Three small air cylinders pinch, clamp and cut a tow from above. This part holds them on an upright plate. Datum: the first tool's axis on the tow; x along it, y toward the plate, z up.

- Cylinders at x = 0, 165 and 246, seated at z = 50: 29 square, 8 mm rods downward, M4 threads at (-10, 10) and (10, -10) from each axis. Each pushes with 120 N.
- Raised tools reach up to z = 33.
- Plate face at y = 38, with M5 x 25 screws through 12 mm at x = 65, 125 and 205, z = 44.
- A 3 mm shield hangs in front, its back at y = -26, on M4 x 12 screws at x = 85 and 205, z = 44.
- A 6 mm air tube leaves forward at y = -18, z = 44, beyond the last cylinder. Its supply comes from above through an M5 fitting.
- 15 a year.

The seat at 50 and the raised tools at 33 leave 17 mm of height. A bar 12 mm thick leaves 5 mm for the screw heads under it and puts its mid-height at 44, where the plate's screws and the air tube lie.

All three cylinders together push with 360 N at 38 mm from the plate, or 13.7 N m. Prying over half the thickness, that is 13,700 / 6 / 3 = 760 N for each M5 screw, which its preload covers. Stress in the bar is a few MPa, so 6061 serves and keeps the head light.

The bar is 280 x 64 mm. Rods pass through 9 mm holes, and the cylinders' screws enter from below.

The air needs no hose along the bar: a blind hole, 40 deep from the front end, meets the M5 port from above. The tube is glued into its mouth.

It is milled from solid in two set-ups, and the side holes are drilled in a jig. Tumbling breaks the edges before anodising.

The model, in build123d:

```python
"""Cylinder bar. The brief's datum lies at (285, 0, 38) here; the axes run the same way."""

import math
from collections import namedtuple
from functools import cache
from build123d import *

X, Y, Z = Vector(1, 0, 0), Vector(0, 1, 0), Vector(0, 0, 1)
PITCH = {3: 0.5, 4: 0.7, 5: 0.8, 6: 1, 8: 1.25, 10: 1.5, 12: 1.75, 16: 2, 20: 2.5, 24: 3}
CLEAR = {3: 3.4, 4: 4.5, 5: 5.5, 6: 6.6, 8: 9, 10: 11, 12: 13.5, 16: 17.5, 20: 22, 24: 25}
SINK = {3: 6.5, 4: 8, 5: 10, 6: 11, 8: 15, 10: 18, 12: 20, 16: 26, 20: 33, 24: 48}
GLUE_GAP = 0.1
Bolts = namedtuple("Bolts", "m length spots grip sunk hexagon washer", defaults=(0, False, False))


def face_at(origin, normal, across=None):
    """A joint face: a plane whose x runs along the piece's x where it can, else along its y."""
    return Plane(origin, x_dir=across or (Y if abs(normal.X) > 0.9 else X), z_dir=normal)


def outline(points):
    """A face through corners (u, v) or (u, v, radius)."""
    area = sum(a[0] * b[1] - a[1] * b[0] for a, b in zip(points, [*points[1:], points[0]]))
    with BuildSketch() as sketch:
        Polygon(*[p[:2] for p in (points if area > 0 else points[::-1])], align=None)
        for p in points:
            if len(p) > 2 and p[2]:
                fillet(sketch.vertices().sort_by_distance((p[0], p[1], 0))[0], p[2])
    return sketch.sketch


def turn(profile, at=Plane.XY, mode=Mode.ADD):
    """Revolves a profile of (radius, height) about the plane's normal."""
    return revolve(Plane(at.origin, x_dir=at.x_dir, z_dir=-at.y_dir) * outline(profile), Axis(at.origin, at.z_dir), mode=mode)


def rods(at, spots, d, z0, z1, mode=Mode.ADD):
    """Cylinders on a plane, from z0 to z1 along its normal."""
    with Locations(*[at.location * Pos(u, v, (z0 + z1) / 2) for u, v in spots]):
        Cylinder(d / 2, abs(z1 - z0), mode=mode)


def bore(at, d, z0, z1, spots=((0, 0),)):
    rods(at, spots, d, z0, z1, Mode.SUBTRACT)


def drilled(at, d, depth, spots=((0, 0),)):
    """Blind holes behind a face, which end in the drill's point."""
    for u, v in spots:
        turn([(0, -depth - 0.3 * d), (d / 2, -depth), (d / 2, 0), (0, 0)], at.shift_origin(at.from_local_coords((u, v))), Mode.SUBTRACT)


def block(x0, x1, y0, y1, z0, z1, mode=Mode.ADD):
    with Locations(((x0 + x1) / 2, (y0 + y1) / 2, (z0 + z1) / 2)):
        Box(abs(x1 - x0), abs(y1 - y0), abs(z1 - z0), mode=mode)


def mirrored(bolts):
    """The same holes, seen from the other side."""
    return bolts._replace(spots=tuple((u, -v) for u, v in bolts.spots))


def thread_depth(bolts):
    return math.ceil(bolts.length - bolts.grip + 4 * PITCH[bolts.m])


def tapped(at, bolts, depth=None):
    """The tapped holes behind a joint face."""
    bore(at, bolts.m, -(depth or thread_depth(bolts)), 0, bolts.spots)


def cleared(at, bolts, under=0):
    """The clearance holes and counterbores in front of a joint face."""
    bore(at, CLEAR[bolts.m], -under, bolts.grip + 1, bolts.spots)
    if bolts.sunk:
        bore(at, SINK[bolts.m], bolts.grip, bolts.grip + bolts.sunk, bolts.spots)


PLATE_T, TOW_PLANE = 12, 38
ROLLER_D = 70
TOW_Z = ROLLER_D / 2 + 3
DRIVE_ROLLER_D = 30
DRIVE_ROLLER = (285, TOW_Z - DRIVE_ROLLER_D / 2)
CLAMP_X = 450
KNIFE_X = 531
BAR_Z = 76
BAR_T = 12
BAR_NEAR = -26
TOOL_X = (DRIVE_ROLLER[0], CLAMP_X, KNIFE_X)
BAR_SCREWS = Bolts(5, 25, tuple((u, BAR_Z + BAR_T / 2) for u in (350, 410, 490)), PLATE_T)
SMALL_CYLINDER_SCREWS = Bolts(4, 20, ((-10, -10), (10, 10)), BAR_T)
TOOL_SEATS = [face_at((u, 0, BAR_Z + BAR_T), -Z) for u in TOOL_X]
SHIELD_SCREWS = Bolts(4, 12, tuple((u, BAR_Z + BAR_T / 2) for u in (370, 490)), 3)
NOZZLE_Y = -18
NOZZLE_D = 6
NOZZLE_SEAT = face_at((KNIFE_X + 17, NOZZLE_Y, BAR_Z + BAR_T / 2), X)
NOZZLE_PORT = face_at((KNIFE_X - 23, NOZZLE_Y, BAR_Z + BAR_T), Z)


@cache
def make_cylinder_bar():
    with BuildPart() as bar:
        block(TOOL_X[0] - 17, TOOL_X[2] + 17, BAR_NEAR, TOW_PLANE, BAR_Z, BAR_Z + BAR_T)
        bore(Plane.XY, 9, BAR_Z, BAR_Z + BAR_T, [(u, 0) for u in TOOL_X])
        for seat in TOOL_SEATS:
            cleared(seat, SMALL_CYLINDER_SCREWS)
        tapped(face_at((0, TOW_PLANE, 0), Y), mirrored(BAR_SCREWS))
        tapped(face_at((0, BAR_NEAR, 0), -Y), SHIELD_SCREWS)
        drilled(NOZZLE_SEAT, NOZZLE_D + GLUE_GAP, 40)
        bore(NOZZLE_PORT, 5, -9.5, 0)
    return bar.part


result = make_cylinder_bar()
```
